A lead screw in a small engraving machine is held lengthwise by two ball bearings in a plate. A hand knob bears on the outer bearing. This part bears on the inner one and keeps the screw from shifting.

- Screw: rolled trapezoidal thread, 8 mm over its crests.
- Bearing: inner ring 8 mm bore and 10.6 mm outside. The outer ring's face is flush with it, starts at 10.7 mm and must not be touched.
- Thrust: up to 150 N, towards the bearing.
- Room: 16 mm in diameter, because a bored block passes over the part at the end of travel, and 6.4 mm along the screw from the bearing's face.
- It is set by hand at assembly, once the bearings are pushed together, and must come off again.
- Wood and circuit board dust, some grease.
- 800 a year.

Only the inner ring may be touched, although both rings end on one plane. A hub of 10.5 mm, 0.5 mm high, does that and holds the rest of the collar clear of the outer ring.

The body is 14 mm across, which leaves 1 mm all round inside the passing block. It is 5 mm long, so with the hub it takes 5.5 of the 6.4 mm.

The bore is reamed to 8 mm to sit on the thread's crests, with 0.3 mm chamfers at both ends so that it starts easily over the screw. An M3 cross thread in the middle of the body takes a set screw. The wall there is 3 mm, so a screw 3 mm long ends flush and can't catch the block.

I turn it from stainless steel 303, which cuts freely and needs no plating. Bore and hub face come from one chucking, so the hub runs true on the ring.

CAD program (CadQuery, mm):

```python
"""Collar. Its body starts on z = 0; the hub below it meets the bearing's face at z = -0.5."""

import cadquery as cq

BORE_EDGE = 0.3  # chamfers of small turned bores
COLLAR_D, COLLAR_L, COLLAR_HUB = 14, 5, (10.5, 0.5)
SCREW_D = 8

collar = (
    cq.Workplane("XY")
    .circle(COLLAR_D / 2)
    .extrude(COLLAR_L)
    .union(cq.Workplane("XY").circle(COLLAR_HUB[0] / 2).extrude(-COLLAR_HUB[1]))
    .faces(">Z")
    .workplane()
    .hole(SCREW_D)
    .edges(cq.selectors.RadiusNthSelector(0))
    .chamfer(BORE_EDGE)
)
screw_hole = (
    cq.Workplane("YZ", origin=(0, 0, COLLAR_L / 2)).circle(3 / 2).extrude(COLLAR_D)
)

result = collar.cut(screw_hole)
```
